A cleaning robot needs a removable cover for its upper left flank. Datum: the floor at mid-length; x left, y rear, z up, in mm.

- Neighbouring covers end at x 156.5, at z 534 below and at y −176 in front. Above z 821 the front joint slants to y −209 at z 870.
- Frame face at x 212, with M4 threads at (y, z) −157/565, −157/665, 276/565 and 276/745.
- A camera stands outside at (233.5, −30, 780) on a plane leaning inward 3.4 degrees. Two M3 screws from inside sit 30 to each side along y, its cable between them. The pod over it covers 116 mm along y, and 38 mm down and 39 mm up from that point.
- A 56 mm filler neck leans out 35 degrees; its mouth is centred at (236, −40, 618).
- A handle foot fills y 271 to 311, out to x 184, above z 872.
- Stay inside x 275.
- Splashes, cleaning agents and aisle knocks.
- 2,000 a year.

One curved shell has to reach the frame, seat a camera and let two things through. I mould it in PC-ABS with 3 mm walls, which stands knocks and brings every seat in one shot.

Four drafted wells run in from the outer skin, so their floors stand on the frame at x 212 and the screw heads lie sunk. Their holes for the M4 screws are slots, 4.5 mm high and 5.6 mm long in y. Round 4.5 mm holes would take up only 0.5 mm over the 433 mm between the front and rear pairs, where a PC-ABS moulding can be off by about 1 mm; the slots take up 1.6 mm. The wells are 10.5 mm wide at the floor, so a 7.6 mm button head still lies flat with its screw at a slot's end. The camera gets a flat, sunk seat on its leaning plane, with two 4 mm holes and a 14 mm cable hole.

The filler opening is 60 mm wide, 2 mm clear on each side of the neck. The handle notch is 42 mm wide at its outer end and widens by 3.5 degrees a side toward the robot's middle, so the mould's core can leave without scraping.

Edges stop 0.5 mm short of the joint lines. Inside corners are rounded to 2 mm, but only 0.5 mm beside the screw heads, which need the flat floor.

CAD program (build123d, mm):

```python
"""Upper side left. The whole flank is shaped first, and this cover is cut from it.
Names with SKIRT, KNOB, LOWER or HOSE serve the robot's other covers."""

import collections
import functools
import math
from build123d import *

WALL = 3
SEAM = 0.5  # each cover stands this far back from a seam's line
DRAFT = math.tan(math.radians(1.5))
SHUT_OFF = math.tan(math.radians(3.5))  # edges at which a mould's halves shut on each other lean by this
CORNER, WELL_CORNER = 2, 0.5  # inside corners of the mouldings; the floor of a screw's well, beside its head
TAIL = 340
SKIN_ROWS = [
    (30, -335, 215, -300, 268, -225, 274, TAIL), (130, -334, 214, -299, 267, -222, 274, TAIL), (210, -321, 190, -294, 259, -198, 272, TAIL),
    (258, -317, 176, -293, 253, -188, 269, TAIL), (335, -311, 160, -291, 243, -188, 261, TAIL), (450, -302, 163, -281, 238, -188, 255, 338),
    (600, -288, 169, -267, 235, -188, 246, 335), (735, -274, 173, -253, 233, -187, 238, 332), (820, -260, 175, -241, 229, -181, 232, 328),
    (850, -247, 175, -229, 223, -166, 228, 324), (870, -228, 174, -212, 216, -146, 222, 318), (885, -202, 168, -189, 200, -126, 204, 309),
    (896, -166, 156, -156, 176, -100, 179, 296), (904, -118, 130, -112, 146, -70, 148, 272),
]
SPINE_HALF = 156.5  # seam between the middle covers and the side covers
SHELL_BACK = -176  # seam behind the front shell
SHELL_TOP = [(SHELL_BACK, 821), (-209, 870)]  # the seam's slant over the shoulder: y, z
SHELL_FOOT = [(SHELL_BACK, 242), (-247, 209)]
SIDE_SEAM_Z, SKIRT_TOP, SKIRT_FOOT, SKIRT_FRONT = 534, 330, 44, -238
REAR_FOOT = 190
BAND_Z, BAND_BACK, BAND_DEPTH, SIDE_LEAN = (450, 610), 70, 5, 0.06  # sunk band on each side
POD_Y = -30
POD_Z = 780
POD_HALF = 58
POD_FIXINGS = [(-30, 0), (30, 0), (0, 0)]  # two screws and the cable, on the pod's seat
HOSE_Y = 160
HOSE_FOOT = (-253.5, 470)
HOSE_GROOVE = 24
HOSE_CAP = (30, 261)
FILLER_Y = -40
FILLER_D = 56
HANDLE_Y = 291
HANDLE_DEPTH = 40
HANDLE_FOOT = (158, 184)
KNOB_AT, KNOB_SEAT = (-18, 160), 253  # yellow wing knobs: y, z; x of the stay under them
SKIRT_TOE = [(SKIRT_FRONT, 66), (-205, SKIRT_FOOT)]  # this edge turns in
SKIRT_RETURN_X = 254
BASE_Z = 254
BASE_T = 8
BASE_HALF = 252
FLANGE_X = 212
SIDE_SCREWS = [(-157, 370), (-157, 425), (-157, 505), (-157, 565), (-157, 665), (276, 370), (276, 505), (276, 565), (276, 745)]  # y, z
SIDE_SLOT, SIDE_WELL = (5.6, 4.5), 10.5  # this cover's screw holes, long in y for the moulding's scatter; their wells, in which the heads shift too
SKIRT_SCREW_Y = (-55, 230)
UP = Vector(0, 0, 1)
CUT, KEEP = Mode.SUBTRACT, Mode.INTERSECT


def side_plane(x):
    """Sketch in y, z; the normal points to +x."""
    return Plane.YZ.offset(x)


def level(z):
    return Plane.XY.offset(z)


def outline(corners, grow=0.0):
    """A sketch through corners (u, v) or (u, v, radius), with its sides moved outward by grow."""
    points = [Vector(*c[:2]) for c in corners]
    turn = math.copysign(1, sum(a.cross(b).Z for a, b in zip(points, points[1:] + points[:1])))
    runs = []
    for k, corner in enumerate(corners):
        come, go = (points[k] - points[k - 1]).normalized(), (points[(k + 1) % len(points)] - points[k]).normalized()
        outward = (come + go).cross(Vector(0, 0, turn)) / (1 + come.dot(go))
        at, angle = points[k] + outward * grow, math.radians(come.get_angle(go))
        radius = corner[2] + grow * math.copysign(1, come.cross(go).Z * turn) if len(corner) > 2 and corner[2] else 0
        if radius <= 0:
            runs.append([at])
            continue
        reach = radius * math.tan(angle / 2)
        runs.append([at - come * reach, at + (go - come).normalized() * (radius / math.cos(angle / 2) - radius), at + go * reach])
    edges = []
    for run, after in zip(runs, runs[1:] + runs[:1]):
        edges += [Edge.make_three_point_arc(*run)] if len(run) > 1 else []
        edges += [Edge.make_line(run[-1], after[0])] if (after[0] - run[-1]).length > 1e-6 else []
    face = Face(Wire(edges))
    return face if face.normal_at().Z > 0 else -face


def rounded(u0, u1, v0, v1, radius=0):
    return [(u0, v0, radius), (u1, v0, radius), (u1, v1, radius), (u0, v1, radius)]


def centred(u, v, size, radius):
    return rounded(u - size[0] / 2, u + size[0] / 2, v - size[1] / 2, v + size[1] / 2, radius)


def prism(plane, corners, depth, grow=0.0):
    return Solid.extrude(plane * outline(corners, grow), plane.z_dir * depth)


def tapered(plane, corners, depth, slope, grow=0.0):
    """From the outline on the plane, widening by slope over depth (either way along the normal)."""
    far = plane.offset(depth) * outline(corners, grow + slope * abs(depth))
    return Solid.make_loft([(plane * outline(corners, grow)).outer_wire(), far.outer_wire()], ruled=True)


def rod(at, way, d, length, slope=0.0):
    """A cylinder or a cone that starts at a point."""
    plane = Plane(at, z_dir=way)
    return Solid.make_cone(d / 2, d / 2 + slope * length, length, plane) if slope else Solid.make_cylinder(d / 2, length, plane)


def peg(at, way, d, length, slope):
    """A drafted round plug, lofted so that it cuts cleanly into lofted faces."""
    plane = Plane(at, z_dir=way)
    rings = [Wire([Edge.make_circle(d / 2 + slope * t, plane.offset(t), a, a + 120) for a in (10, 130, 250)]) for t in (0, length / 2, length)]
    return Solid.make_loft(rings)


def block(x0, x1, y0, y1, z0, z1):
    return Solid.make_box(abs(x1 - x0), y1 - y0, z1 - z0, Plane((min(x0, x1), y0, z0)))


def well(seat, way, inset, d=10, length=90):
    """Room for a screw's head in a cover whose floor, WALL thick, lies on the seat; way points outward."""
    return peg(Vector(seat) + Vector(way) * max(0, WALL - inset), way, d + 2 * inset, length, DRAFT)


def sharp_edges(part, way, least=40):
    """The edges at which two faces turn by so many degrees or more: way is 1 for ridges and -1 for notches."""
    sides = collections.defaultdict(list)
    for face in part.faces():
        for edge in face.edges():
            sides[edge].append((edge, face.normal_at(edge @ 0.5)))
    pairs = (pair for pair in sides.values() if len(pair) == 2)
    return ShapeList(edge for (edge, a), (_, b) in pairs if a.get_angle(b) > least and way * a.cross(b).dot(edge % 0.5) > 0)


def inside_corners(part):
    return sharp_edges(part, -1)


def lying_at(edges, axis, *places):
    """Those of the edges that lie wholly at one of the places along the axis."""
    return ShapeList(edge for edge in edges if any(all(abs((edge @ t).dot(axis.direction) - at) < 0.01 for t in (0, 0.5, 1)) for at in places))


def mirrored(corners, side):
    return [(side * c[0], *c[1:]) for c in corners]


RIGHT = Vector(-1, 0, 0)


def smooth_rows(rows, count):
    """Rows at even steps, on curves that pass through the given ones and never overshoot them."""
    steps = [math.hypot(b[0] - a[0], max(abs(v - u) for u, v in zip(a[1:], b[1:]))) for a, b in zip(rows, rows[1:])]
    rates = [[(v - u) / h for u, v in zip(a, b)] for a, b, h in zip(rows, rows[1:], steps)]
    slopes = [rates[0], *([2 * p * q / (p + q) if p * q > 0 else 0 for p, q in zip(a, b)] for a, b in zip(rates, rates[1:])), rates[-1]]
    out = []
    for i in range(count):
        s, k = i * sum(steps) / (count - 1), 0
        while k < len(steps) - 1 and s > steps[k]:
            s, k = s - steps[k], k + 1
        t, h = s / steps[k], steps[k]
        out.append([(1 + 2 * t) * (1 - t) ** 2 * a + t * (1 - t) ** 2 * h * p + t * t * (3 - 2 * t) * b + t * t * (t - 1) * h * q
                    for a, b, p, q in zip(rows[k], rows[k + 1], slopes[k], slopes[k + 1])])
    return out


def plan_poles(row):
    """Control polygon of half a plan section, from the middle of the front to the middle of the back."""
    _, front, crease_x, crease_y, cheek_x, cheek_y, half, back = row
    return [Vector(p) for p in (
        (0, 2 * front - crease_y), (crease_x, crease_y), (0.35 * crease_x + 0.65 * cheek_x, 0.52 * crease_y + 0.48 * cheek_y), (cheek_x, cheek_y),
        (half - 0.2, cheek_y + 30), (half, cheek_y + 85), (half, back - 75), (half - 0.2, back - 30), (half - 16, back - 10), (half - 70, back - 6), (0, back + 6))]


def moved_in(poles, depths):
    """The control polygon with each leg moved inward by its depth; the ends stay on the middle plane."""
    normals = [Vector(0, 0, 1).cross(b - a).normalized() for a, b in zip(poles, poles[1:])]
    out = [poles[0] + Vector(0, depths[0] / normals[0].Y)]
    for pole, m, n, d, e in zip(poles[1:], normals, normals[1:], depths, depths[1:]):
        out.append(pole + (m + n) * ((d + e) / 2 / (1 + m.dot(n))))
    return [*out, poles[-1] + Vector(0, depths[-1] / normals[-1].Y)]


@functools.cache
def skin(inset):
    rows, wires = smooth_rows(SKIN_ROWS, 30), []
    for k, row in enumerate(rows):
        below, above = rows[max(k - 1, 0)], rows[min(k + 1, len(rows) - 1)]
        poles, low, high = plan_poles(row), plan_poles(below), plan_poles(above)
        leans = [Vector(0, 0, 1).cross(poles[i + 1] - poles[i]).normalized().dot(high[i] + high[i + 1] - low[i] - low[i + 1]) / 2 / (above[0] - below[0])
                 for i in range(len(poles) - 1)]
        drop = math.sin(math.atan(leans[5])) if k else 2
        p = [v + Vector(0, 0, row[0] - inset * drop) for v in moved_in(poles, [inset * (math.hypot(1, s) - s * drop) for s in leans])]
        m = [Vector(-v.X, v.Y, v.Z) for v in p]
        runs = [(m[1], p[0], p[1]), p[1:4], p[3:6], p[5:7], p[6:10], (p[9], p[10], m[9]), m[9:5:-1], m[6:4:-1], m[5:2:-1], m[3:0:-1]]
        wires.append(Wire([Edge.make_bezier(*run) if len(run) > 2 else Edge.make_line(*run) for run in runs]))
    return Solid.make_loft(wires)


def flank(side, z, x):
    """A plane through (x, z) on one side that leans in as the side covers do; its normal points outward, its y upward."""
    return Plane((side * x, 0, z), x_dir=(0, side, 0), z_dir=(side, 0, SIDE_LEAN))


def pod_seat(side):
    return flank(side, POD_Z, 233.5).shift_origin((side * 233.5, POD_Y, POD_Z))


@functools.cache
def side_form(side, inset):
    way, low, high = (side, 0, 0), *BAND_Z
    band = [(side * u, v, r) for u, v, r in rounded(-230, BAND_BACK, 7, high - low - 4, 20)]
    with BuildPart() as form:
        add(skin(inset))
        add(block(side * (130 - inset), side * 300, -300 - inset, 360, 33 - inset / 2, 930), mode=KEEP)
        add(tapered(flank(side, low, 255 - BAND_DEPTH - inset), band, 20, 1, 0.41 * inset), mode=CUT)
        add(tapered(pod_seat(side).offset(-inset), rounded(-POD_HALF - 1, POD_HALF + 1, -41, 41, 6), 10, 1, 0.41 * inset), mode=CUT)
        wells = [well((-FLANGE_X, y, z), RIGHT, inset, SIDE_WELL if z > SIDE_SEAM_Z else 9) for y, z in SIDE_SCREWS]
        add([room.mirror(Plane.YZ) for room in wells] if side > 0 else wells, mode=CUT)
        add([well((side * BASE_HALF, y, BASE_Z + BASE_T / 2), way, inset, 9) for y in SKIRT_SCREW_Y], mode=CUT)
        add(well((side * KNOB_SEAT, *KNOB_AT), way, inset, 42), mode=CUT)
        if side > 0:
            add(tapered(side_plane(FLANGE_X - inset), rounded(FILLER_Y - 36, FILLER_Y + 36, 598, 690, 28), 60, 0.2, inset), mode=CUT)
        else:
            groove = rounded(-HOSE_Y - HOSE_GROOVE, -HOSE_Y + HOSE_GROOVE, -62, HOSE_CAP[1] + 14, 22)
            add(tapered(flank(side, HOSE_FOOT[1], -HOSE_FOOT[0] - HOSE_GROOVE - inset), groove, 45, 0.25, inset), mode=CUT)
    return form.part


UPPER_EDGE = [(SHELL_BACK, SIDE_SEAM_Z), (360, SIDE_SEAM_Z), (360, 930), (-250, 930), (-250, SHELL_TOP[1][1]), *SHELL_TOP[::-1]]
LOWER_EDGE = [SHELL_FOOT[0], (-90, SKIRT_TOP - 45), (10, SKIRT_TOP), (360, SKIRT_TOP), (360, SIDE_SEAM_Z), (SHELL_BACK, SIDE_SEAM_Z)]
SKIRT_EDGE = [SKIRT_TOE[0], (*SKIRT_TOE[1], 30), (168, SKIRT_FOOT, 12), (184, REAR_FOOT, 35), (360, REAR_FOOT), *LOWER_EDGE[3::-1], SHELL_FOOT[1], (SKIRT_FRONT, 196)]


@functools.cache
def side_wall(side):
    way = (side, 0, 0)
    with BuildPart() as wall:
        add(side_form(side, 0))
        add(side_form(side, WALL), mode=CUT)
        fillet(lying_at(inside_corners(wall.part), Axis.X, side * (FLANGE_X + WALL), side * (BASE_HALF + WALL)), WELL_CORNER)
        fillet(inside_corners(wall.part), CORNER)
        add([prism(side_plane(side * (FLANGE_X - 1)), centred(y, z, SIDE_SLOT, SIDE_SLOT[1] / 2), side * 5) for y, z in SIDE_SCREWS if z > SIDE_SEAM_Z], mode=CUT)
        add([rod((side * (FLANGE_X - 1), y, z), way, 4.5, 5) for y, z in SIDE_SCREWS if z < SIDE_SEAM_Z], mode=CUT)  # of the cover below
        add([rod((side * (BASE_HALF - 1), y, BASE_Z + BASE_T / 2), way, 4.5, 5) for y in SKIRT_SCREW_Y], mode=CUT)
        add(rod((side * (KNOB_SEAT - 1), *KNOB_AT), way, 6.6, 5), mode=CUT)
        add([rod(pod_seat(side).from_local_coords((u, v, -5)), way, 4 if u else 14, 7) for u, v in POD_FIXINGS], mode=CUT)
    return wall.part


def handle_notch(side, grow=0.0):
    """It widens toward the middle of the robot, the way that the mould's core leaves."""
    end, half, reach = HANDLE_FOOT[1] + 1.5, HANDLE_DEPTH / 2 + 1, 50
    corners = [(end - reach, -half - reach * SHUT_OFF), (end, -half, 4), (end, half, 4), (end - reach, half + reach * SHUT_OFF)]
    return prism(level(855).shift_origin((0, HANDLE_Y, 855)), mirrored(corners, side), 80, grow)


def skirt_return(side):
    """A flange that turns in from the skirt's slanted lower front edge."""
    a, b = (Vector(*at) for at in SKIRT_TOE)
    along, inside = (b - a).normalized(), UP.cross(b - a).normalized()
    corners = [tuple(a + along * s + inside * t)[:2] for s, t in ((2, 1), (29, 1), (29, 3), (2, 3))]
    return tapered(side_plane(side * (SKIRT_RETURN_X)), corners, side * 25, DRAFT / 1.5).intersect(skin(WALL / 3)).solid()


side = 1
edge = UPPER_EDGE
openings = [centred(FILLER_Y, 608, (FILLER_D + 4, 78), 26)]

with BuildPart() as cover:
    add(side_wall(side))
    add(prism(side_plane(side * (SPINE_HALF + SEAM)), edge, side * 150, -SEAM), mode=KEEP)
    if edge is UPPER_EDGE:
        add(handle_notch(side), mode=CUT)
    if edge is SKIRT_EDGE:
        add(skirt_return(side))
    for opening in openings:
        add(prism(side_plane(0), opening, side * 300), mode=CUT)

result = cover.part
```
